- Insulating link between a lamp's metal body and its live screw cap; also holds the driver board. It should look like metal.
- Datum: the body's rear face, 48 mm across, z toward the cap.
- Body: three M3 × 8 pan-head screws, heads 5.6 mm wide, at radius 19, 120° apart, at least 5 mm into the metal.
- Cap: bought E27 shell, mouth at z = 17, wall 0.3 mm. Outside crest 26.3 mm, root 24.2 mm, pitch 3.629 mm, after a 4.3 mm plain collar. It must pinch a bare 0.5 mm wire.
- Driver board: 1 mm thick, its faces 3.5 and 4.5 mm off the axis, slid in from the front; 20.6 mm wide up to z = 15, then 17.5 mm.
- Insulating cup in the body: 27.1 mm bore at z = −0.5, narrowing forward by 1 degree a side; lap it by 4 mm.
- 3 N m; 100 N sideways, 35 mm ahead of the datum.
- Creepage 5 mm. 200,000 a year.

Live cap and metal body meet here, so the part is flame-retardant polycarbonate, and its mirror finish is a lacquer that doesn't conduct. Metal plating would bridge the two.

The spigot copies the inside of the shell with 0.2 mm of play for epoxy. Two slides in the mould form its thread. At the root the wall is 1.2 mm. There 3 N m gives 3.3 MPa, and 100 N on a 57 mm lever gives 13 MPa. A notch in the spigot's end, 2 mm wide and 3 mm long, leads the wire out under the shell.

Inside, two pairs of rails guide the board's edges, and a step at z = 15 stops its shoulders. A 5 mm lip enters the cup.

The flange covers the body's back. Three lugs surround the screw heads, with 1.9 mm of plastic under each, so the screws reach 6.1 mm into the metal.

The part in CadQuery (millimetres):

```python
"""Neck. Its mirror coat is a lacquer that doesn't conduct, so the neck insulates the cap from the heatsink."""

from math import radians, sqrt, tan
import cadquery as cq

PAN_CLEAR_D = 3.4
CORE_R = 24
SINK_L = 35
WIDE_FINS = 3
NECK_SCREW_R = 19
NOTCH_DRAFT = 5
E27_D, E27_ROOT_D, E27_PITCH, E27_RADIUS = 26.3, 24.2, 3.629, 1.025
CAP_Z, SHELL_L, COLLAR_L, THREAD_START, THREAD_TURNS = 52, 22.5, 4.3, 2.6, 5
SHOULDER_Z, SHELL_END_R, SHELL_FILLET, RUN_OUT = 17.8, 8.5, 1.5, 1.5
SHELL_T = 0.3
FLANGE_EDGE, TUBE_R, TUBE_L = 1, 13.4, CAP_Z - SINK_L
LUG_W, LUG_H, LUG_R, LUG_DRAFT = 9.5, 4, 23.5, 1.5
NECK_WALL, NECK_DRAFT, LUG_POCKET_W, LUG_FLOOR = 2, 0.75, 6.2, 1.9
LIP_R, LIP_L, BORE_R, STEP_Z = 13.3, 5, 11.8, 15
SPIGOT_L, SPIGOT_BORE_R, THREAD_PLAY = 16.5, 10.5, 0.2
NOTCH_W, NOTCH_L, NOTCH_ANGLE = 2, 3, 150  # for the neutral wire
RAIL_X, RAIL_W, GROOVE_W, RAIL_DRAFT = 9.5, 1, 1.6, 0.5
COVER_DRAFT = 1
DRIVER_T = 1
DRIVER_Y = -4.5
EDGE, FILLET = 0.3, 0.6  # small broken edges, and rounded corners of mouldings


def slope(angle):
    return tan(radians(angle))


def e27_turn(inset):
    """One turn of the round, right-handed E27 groove. Its arcs keep their centres, so the inset is the same on the flanks."""
    rise = sqrt((2 * E27_RADIUS) ** 2 - (E27_PITCH / 2) ** 2)
    centre, share, half = E27_ROOT_D / 2 + E27_RADIUS, (E27_RADIUS + inset) / (2 * E27_RADIUS), (E27_PITCH - EDGE) / 2
    flank, flank_z = centre - share * rise, share * E27_PITCH / 2
    crest_r = E27_RADIUS - inset
    crest = centre - rise + sqrt(crest_r ** 2 - (EDGE / 2) ** 2)
    return (
        cq.Workplane("XZ")
        .moveTo(crest, -half)
        .radiusArc((flank, -flank_z), -crest_r)
        .threePointArc((E27_ROOT_D / 2 - inset, 0), (flank, flank_z))
        .radiusArc((crest, half), -crest_r)
        .lineTo(crest + 1, half)
        .lineTo(crest + 1, -half)
        .close()
        .sweep(cq.Wire.makeHelix(E27_PITCH, E27_PITCH, flank), isFrenet=True)
    )


def cap_body(inset):
    """The cap's solid shape, inset from its outside."""
    r, end, mitre, groove = E27_D / 2 - inset, SHELL_L - inset, inset * slope(45 / 2), e27_turn(inset)
    collar = COLLAR_L - mitre
    body = (
        cq.Workplane("YZ")
        .polyline([(0, 0), (r, 0), (r, SHOULDER_Z - mitre), (SHELL_END_R - mitre, end), (0, end)])
        .close()
        .revolve(360, (0, 0, 0), (0, 1, 0))
        .faces("%CONE").edges("%CIRCLE")
        .fillet(SHELL_FILLET - inset)
    )
    for k in range(THREAD_TURNS):
        body = body.cut(groove.translate((0, 0, THREAD_START + k * E27_PITCH)))
    # the plain collar that the groove runs out into
    plain = (
        cq.Workplane("YZ")
        .polyline([(0, 0), (r, 0), (r, collar), (r - RUN_OUT, collar + RUN_OUT), (0, collar + RUN_OUT)])
        .close()
        .revolve(360, (0, 0, 0), (0, 1, 0))
    )
    return body.union(plain)


def wire_notch():
    """The notch in the spigot's end, through which the neutral wire reaches the shell."""
    return (
        cq.Workplane("XY", origin=(E27_ROOT_D / 2 - SHELL_T, 0, TUBE_L + SPIGOT_L - NOTCH_L))
        .rect(2 * NOTCH_W, NOTCH_W)
        .extrude(NOTCH_L, taper=-NOTCH_DRAFT)
        .rotate((0, 0, 0), (0, 0, 1), NOTCH_ANGLE)
    )


def neck_bore():
    """A stepped bore, with a pair of rails for each edge of the driver."""
    end = TUBE_L + SPIGOT_L
    bore = (
        cq.Workplane("XZ")
        .polyline([
            (0, -LIP_L),
            (BORE_R, -LIP_L),
            (BORE_R - (LIP_L + STEP_Z) * slope(NECK_DRAFT), STEP_Z),
            (SPIGOT_BORE_R, STEP_Z),
            (SPIGOT_BORE_R - (end - STEP_Z) * slope(NECK_DRAFT), end),
            (0, end),
        ])
        .close()
        .revolve(360, (0, 0, 0), (0, 1, 0))
    )
    rail_l = LIP_L + end
    growth = 2 * rail_l * slope(RAIL_DRAFT)
    rail = (
        cq.Workplane("XY")
        .rect(BORE_R - RAIL_X, RAIL_W)
        .workplane(offset=rail_l)
        .rect(BORE_R - RAIL_X + growth, RAIL_W + growth)
        .loft(ruled=True)
        .val()
    )
    rails = (
        cq.Workplane("XY", origin=(0, DRIVER_Y + DRIVER_T / 2, -LIP_L))
        .rarray(RAIL_X + BORE_R, GROOVE_W + RAIL_W, 2, 2)
        .eachpoint(lambda loc: rail.moved(loc), useLocalCoordinates=True)
    )
    return bore.cut(rails)


spigot, bore, notch = cap_body(SHELL_T + THREAD_PLAY), neck_bore(), wire_notch()
root_r = TUBE_R + TUBE_L * slope(NECK_DRAFT)

# flange
neck = (
    cq.Workplane("XZ")
    .moveTo(0, 0)
    .lineTo(CORE_R, 0)
    .lineTo(CORE_R - 0.1, FLANGE_EDGE)
    .lineTo(LUG_R - 1, FLANGE_EDGE)
    .lineTo(TUBE_R + 1, NECK_WALL)
    .tangentArcPoint((TUBE_R, NECK_WALL + 1), relative=False)
    .close()
    .revolve(360, (0, 0, 0), (0, 1, 0))
)

# three lugs that shield the screw heads
lug_x = sqrt(LUG_R ** 2 - (LUG_W / 2) ** 2)
lug_outline = (
    cq.Sketch()
    .segment((0, -LUG_W / 2), (lug_x, -LUG_W / 2))
    .arc((lug_x, -LUG_W / 2), (LUG_R, 0), (lug_x, LUG_W / 2))
    .segment((lug_x, LUG_W / 2), (0, LUG_W / 2))
    .close()
    .assemble()
    .vertices(">X")
    .fillet(FILLET)
)
lug = cq.Workplane("XY").placeSketch(lug_outline).extrude(LUG_H, taper=LUG_DRAFT)
for k in range(WIDE_FINS):
    neck = neck.union(lug.rotate((0, 0, 0), (0, 0, 1), k * 360 / WIDE_FINS))
pockets = (
    cq.Workplane("XY", origin=(0, 0, LUG_FLOOR))
    .polarArray(NECK_SCREW_R - LUG_W / 2, 0, 360, WIDE_FINS)
    .slot2D(LUG_W + LUG_POCKET_W, LUG_POCKET_W)
    .extrude(LUG_H, taper=-LUG_DRAFT)
)
screw_holes = (
    cq.Workplane("XY")
    .polarArray(NECK_SCREW_R, 0, 360, WIDE_FINS)
    .circle(PAN_CLEAR_D / 2)
    .extrude(LUG_H)
)
neck = neck.cut(pockets).cut(screw_holes)

# lip, tube, and the spigot that the cap is screwed and cemented on
tube = (
    cq.Workplane("XZ")
    .polyline([
        (0, -LIP_L), (LIP_R - LIP_L * slope(COVER_DRAFT), -LIP_L), (LIP_R, 0), (root_r, 0),
        (TUBE_R, TUBE_L), (0, TUBE_L),
    ])
    .close()
    .revolve(360, (0, 0, 0), (0, 1, 0))
    .edges(">Z")
    .fillet(EDGE)
)
beyond_end = cq.Workplane("XY", origin=(0, 0, TUBE_L + SPIGOT_L)).circle(CORE_R).extrude(SHELL_L)
neck = (
    neck.union(tube)
    .union(spigot.translate((0, 0, TUBE_L)))
    .cut(beyond_end)
    .cut(bore)
    .cut(notch)
)

result = neck
```
